A curved guide on a robot arm is made of two separate arcs, side by side, with an inside radius of 38 mm. Design the piece that ties them together across that hollow side; two are used, and nothing else but a pin near each end of the arcs helps them.

Measured along the guide's axis, the first arc's part ends at 212 mm and the second runs from 213 to 235. The arcs have M2.5 threads in pairs, 8 mm apart, at 203.5 and 230.5. Each also has a Ø3 dowel on the piece's centreline, at 192 and 222, standing 2.6 mm inward. When a shoe that slides between the arcs is twisted at one end of its travel, it pulls on one of these pieces along the axis with about 700 N. Keep everything outside a radius of 30 mm. Twenty a year.

The prying force runs along the axis, which would make plain screws slip in their holes. So the dowels take it: 700 N on a Ø3 pin is 99 MPa in shear, and on 3 x 2.6 mm of this piece 90 MPa. The screws only hold it against the arcs.

It is a bar of 6061 aluminium, 49 mm long and 17 wide, milled on a carrier. A ball mill crowns its back to a radius of 38 mm, so it beds on both arcs. It is 5 mm thick in the middle, and its inner face stays 33 mm from the axis.

The screw heads are let in. At 203.5 they are cap heads in recesses 2.4 mm deep, which leaves them 0.1 mm proud, and at 230.5 they are countersunk. The recesses thin the bar, so its bending under a sideways blow, with the shoe at one end of its travel, is to be tested.

The part in CadQuery (millimetres):

```python
"""Bridge. Holds the two arcs together; a dowel in each keeps them from being pried apart."""

import math
import cadquery as cq

CLEAR = {2.5: 2.9, 3: 3.4, 4: 4.5, 5: 5.5, 6: 6.6, 8: 9}
SUNK_HEAD = 2.24
POINT = math.tan(math.radians(20))
LEAD_IN = 0.3
TRACK_R = 38
TRACK_Z = (203, 235)
BRIDGE_FACE = 33
BRIDGE_W = 17
BRIDGE_START = 186
BRIDGE_SCREWS = (203.5, 230.5)
BRIDGE_PINS = (192, 222)
BRIDGE_PIN_IN = 2.6


def reamed(at, d, depth):
    """A reamed hole's solid, running along -X from its mouth, with a lead-in and a drill point."""
    r = d / 2
    return (
        cq.Workplane("XY", origin=at)
        .polyline([(0, 0), (0, r + LEAD_IN), (-LEAD_IN, r), (-depth, r), (-depth - r * POINT, 0)])
        .close()
        .revolve(360, (0, 0, 0), (1, 0, 0))
    )


side_x = math.sqrt(TRACK_R**2 - (BRIDGE_W / 2) ** 2)
bridge = (
    cq.Workplane("XY", origin=(0, 0, BRIDGE_START))
    .moveTo(BRIDGE_FACE, -BRIDGE_W / 2)
    .lineTo(side_x, -BRIDGE_W / 2)
    .threePointArc((TRACK_R, 0), (side_x, BRIDGE_W / 2))
    .lineTo(BRIDGE_FACE, BRIDGE_W / 2)
    .close()
    .extrude(TRACK_Z[1] - BRIDGE_START)
)

for y in (4, -4):
    lower = cq.Workplane("YZ", origin=(BRIDGE_FACE, y, BRIDGE_SCREWS[0]))
    bridge = bridge.cut(lower.rect(5.2, 10).extrude(2.4).edges("|X").fillet(2.59))
    bridge = bridge.cut(lower.circle(3.1 / 2).extrude(TRACK_R - BRIDGE_FACE))

face = cq.Plane(origin=(BRIDGE_FACE, 0, BRIDGE_SCREWS[1]), xDir=(0, -1, 0), normal=(-1, 0, 0))
bridge = (
    bridge.copyWorkplane(cq.Workplane(face))
    .pushPoints([(4, 0), (-4, 0)])
    .cskHole(CLEAR[2.5], SUNK_HEAD * 2.5, 90)
)

for z in BRIDGE_PINS:
    bridge = bridge.cut(reamed((TRACK_R + 0.05, 0, z), 3.01, BRIDGE_PIN_IN + 0.6))

result = bridge
```
